Each furnace head has two nitrogen manifolds, and in each a cross pipe takes 25 slm from one feed and shares it equally between two arched pipes; that makes 240 cross pipes a year. From the point where the feed's axis meets the cross pipe's, the arched pipes lie 133.5 mm to either side, are 4.76 mm in diameter, run horizontally and square to the cross pipe, and have a 3.3 mm hole facing it, while the feed, also 4.76 mm in diameter, comes in from the side, 8.5° above the horizontal. The two cross pipes lie one above the other with their axes 6.5 mm apart, in cool air, at no more than 0.1 bar.

Two equal shares need two equal arms, so a straight tube with its inlet exactly in the middle is all this takes. At 25 slm each arm carries gas at about 25 m/s, a velocity pressure of some 4 mbar, so arms of unequal length would show in the flow.

The spacing of 6.5 mm sets the diameter. Tube of 4.76 mm leaves 1.7 mm between the two runs; the next common size, 6.35 mm, would leave 0.15 mm. I use 316L with a 0.7 mm wall, sawn to 264.6 mm and welded to its neighbours.

Each end has a notch of 4.8 mm diameter that sits on the arched pipe. The tube is cut off 1.2 mm short of that pipe's axis, because a full saddle between equal tubes runs out into thin points that burn away in welding. The inlet is a 3.3 mm hole through one wall, drilled 8.5° above the horizontal to face the feed.

CAD program (CadQuery, mm):

```python
"""Long tube. Both ends are notched to sit on a bow; the feed enters in the middle."""

import cadquery as cq

PURGE_D = 4.76
PURGE_WALL = 0.7
PURGE_HOLE = 4.8
TEE_HOLE = 3.3
TEE_GAP = 1.2
CORNER_X = 133.5
FEED_Y = 20
FEED_RISE = 3
FEED_WAY = (0, FEED_Y, FEED_RISE)


tube = (
    cq.Workplane("YZ")
    .circle(PURGE_D / 2)
    .circle(PURGE_D / 2 - PURGE_WALL)
    .extrude(CORNER_X - TEE_GAP, both=True)
)
notches = (
    cq.Workplane("XZ")
    .pushPoints([(-CORNER_X, 0), (CORNER_X, 0)])
    .circle(PURGE_HOLE / 2)
    .extrude(PURGE_D, both=True)
)
feed = (
    cq.Workplane(cq.Plane(origin=(0, 0, 0), xDir=(1, 0, 0), normal=FEED_WAY))
    .circle(TEE_HOLE / 2)
    .extrude(PURGE_D)
)

result = tube.cut(notches).cut(feed)
```
